We need a corner stiffener for the back of a small vehicle frame, two a year. The frame is 20 mm square slotted profile with 6 mm slots for M5 nuts.

Take as datum the point where the axes of the top cross rail and the corner post meet, seen from behind. The cross rail runs inward and starts 10 mm from the datum. The post runs down and also starts 10 mm from it. Between them, at the datum itself, lies the end face of a third rail, which has no slot there. All three faces are flush.

A person may push the top of the frame sideways with 100 N. Half goes to each rear corner, over 132 mm of post: 6.6 N·m. Stay within the frame's outer edges, 10 mm beyond the datum. A control panel starts 60 mm inward. Indoor use, with some wet clay about.

The three faces are flush, so a flat plate can tie post to cross rail with no bend. I laser-cut it from 3.04 mm 5052 sheet, which stands wet clay without paint.

Each profile gets two 5.5 mm holes, 20 and 40 mm from the datum. The first sits 10 mm inside the profile's end, which leaves room for a nut. The second gives the couple: 6.6 N·m over 20 mm is 330 N at each M5 screw, which clamping friction can hold. There is no hole at the datum, because a nut would find no slot in the third rail's end.

The legs reach 49 mm, clear of the control panel, and stop 1 and 2 mm inside the frame's outer edges. A sloping edge joins the two legs, so the load runs straight across the corner. The corners are rounded to 2 mm for the hands.

CAD program (CadQuery, mm):

```python
"""Rear gusset. The origin is the datum; x runs inward along the cross rail, y down the post."""

import cadquery as cq

CLEAR = {2.5: 2.9, 3: 3.4, 4: 4.5, 5: 5.5, 6: 6.6}  # ISO 273 medium


def flat_piece(points, thickness, radius, *holes):
    """A plate with rounded corners; holes are (points, diameter)."""
    plate = cq.Workplane("XY").polyline(points).close().extrude(thickness).edges("|Z").fillet(radius)
    for centres, d in holes:
        plate = plate.faces(">Z").workplane(origin=(0, 0, 0)).pushPoints(centres).hole(d)
    return plate


SHEET_T = 3.04
GUSSET_ALONG, GUSSET_UP = [(20, 0), (40, 0)], [(0, 20), (0, 40)]
GUSSET = [(-9, -8), (49, -8), (49, 9), (9, 49), (-9, 49)]

result = flat_piece(GUSSET, SHEET_T, 2, (GUSSET_ALONG + GUSSET_UP, CLEAR[5]))
```
